- Sits round a turning shaft between a crawler's side plate and its worm gearbox. It holds the shaft seal and sets the gearbox true to the shaft, so that worm and wheel mesh at the right distance.
- Datum: the plate's outer face, on the shaft's axis.
- Plate: a 19 mm bore, true to the shaft's bearing, runs 2 mm deep from the datum to the bearing.
- Gearbox: a 45 mm seat, 8.1 mm deep, open toward the plate.
- Seal: 14 x 24 x 7 mm, running on a 14 mm sleeve.
- Load: gear forces push the gearbox sideways with up to 250 N.
- Grease on one side, water on the other.
- 20 a year.

Two diameters have to be true to each other: the pilot in the plate and the rim in the gearbox. Both are turned in one chucking, from 6061 bar, and each is 0.02 mm under its bore. The gearbox can then shift by only about 0.02 mm from the shaft's axis.

The pilot is 1.5 mm long, which leaves 0.5 mm to the bearing. The chamfer on its end takes 0.4 mm, so 1.1 mm bears, and at 250 N it sees 250 / (19 x 1.1) = 12 MPa. The rim is 8 mm long in a seat of 8.1 mm, so the gearbox closes on the plate and not on this piece. The rim is fitted with flange sealant all round, or grease and water would pass through its gap, outside the shaft seal.

In the second chucking the seal's seat is bored, 24 mm wide and 7 mm deep with a lead-in for the rubber. A 1 mm floor behind it stops the seal. The 15 mm hole clears the sleeve by 0.5 mm all round.

The model, in OpenSCAD:

```openscad
// Seal carrier. Its pilot sits in the far plate's bore behind the bearing and its rim in the gearbox, which sets the worm's centre distance.

$fn = 96;

SEAL = [14, 24, 7];
SEAL_CARRIER = [45, 8, 1.5];  // the carrier's diameter, length and pilot
PLATE_BORE = 19;
LEAD_IN = 0.4;
eps = 0.01;

d = SEAL_CARRIER[0];
length = SEAL_CARRIER[1];
pilot = SEAL_CARRIER[2];

// The pilot and the rim, with a chamfer on every outer corner.
module stepped(lead = LEAD_IN) {
    r_pilot = (PLATE_BORE - 0.02) / 2;
    r_rim = (d - 0.02) / 2;
    rotate_extrude()
        polygon([
            [0, -pilot],
            [r_pilot - lead, -pilot],
            [r_pilot, -pilot + lead],
            [r_pilot, 0],
            [r_rim - lead, 0],
            [r_rim, lead],
            [r_rim, length - lead],
            [r_rim - lead, length],
            [0, length]
        ]);
}

module drilled(d, depth) {
    translate([0, 0, -depth])
        cylinder(d = d, h = depth + eps);
}

module flared(d, rim) {
    depth = (rim - d) / 2 + 0.1;
    translate([0, 0, -depth])
        cylinder(r1 = d / 2 - 0.1, r2 = rim / 2 + eps, h = depth + eps);
}

// A seat with its lead-in.
module bored(d, depth) {
    drilled(d, depth);
    flared(d, d + 2 * LEAD_IN);
}

difference() {
    stepped();
    translate([0, 0, length]) {
        bored(SEAL[1], SEAL[2]);
        drilled(SEAL[0] + 1, length + pilot + eps);
    }
}
```
